The underside of an acrylic chip, 40 x 30 mm with 2 mm corners, has open liquid channels 1 mm wide and 0.2 deep that must be closed for good. Whatever closes them lies between the chip and a flat plate at 37 °C with a sapphire window, and is pressed there with 18 N. Cells above the middle are warmed through it, lit through it with blue light at 45° and photographed through it in green. Two 2.02 mm pins pass at (-17.4, -9) and (17.4, 9) from the centre; the chip's own holes for them are 2.3 mm. It touches culture medium for 30 days. Each new unit takes one, so 100 a year before refills.

Heat and light both have to get through, which asks for something thin and clear. I use acrylic film, 0.25 mm thick, laser-cut to the chip's outline and bonded on. It is the same plastic as the chip, so the two expand alike between the cold store and 37 °C and the bond isn't sheared.

The film needs no strength of its own. The plate and its flush window support it from below, and the channels it spans are only 1 mm wide.

Its two pin holes are 2.4 mm, 0.1 wider than the chip's. If the film is bonded slightly off, the pins still meet the chip's thick edge first and don't catch the thin film and peel it.

CAD program (OpenSCAD, mm):

```openscad
// Chip floor.

$fn = 96;

CHIP = [40, 30, 5.75];
CHIP_FLOOR_T = 0.25;
CHIP_ROUND = 2;
CHIP_PINS = [[-17.4, -9], [17.4, 9]];
CLEAR = 2.4;
eps = 0.01;

// Bosses, or holes, from z0 to z1.
module rod(d, z0, z1, at = [[0, 0]]) {
    for (p = at)
        translate([p[0], p[1], z0])
            cylinder(d = d, h = z1 - z0);
}

// A pad with rounded corners, centred on the z axis.
module slab(x, y, z, radius) {
    linear_extrude(z)
        offset(r = radius)
            square([x - 2 * radius, y - 2 * radius], center = true);
}

difference() {
    slab(CHIP[0], CHIP[1], CHIP_FLOOR_T, CHIP_ROUND);
    rod(CLEAR, -eps, CHIP_FLOOR_T + eps, CHIP_PINS);
}
```
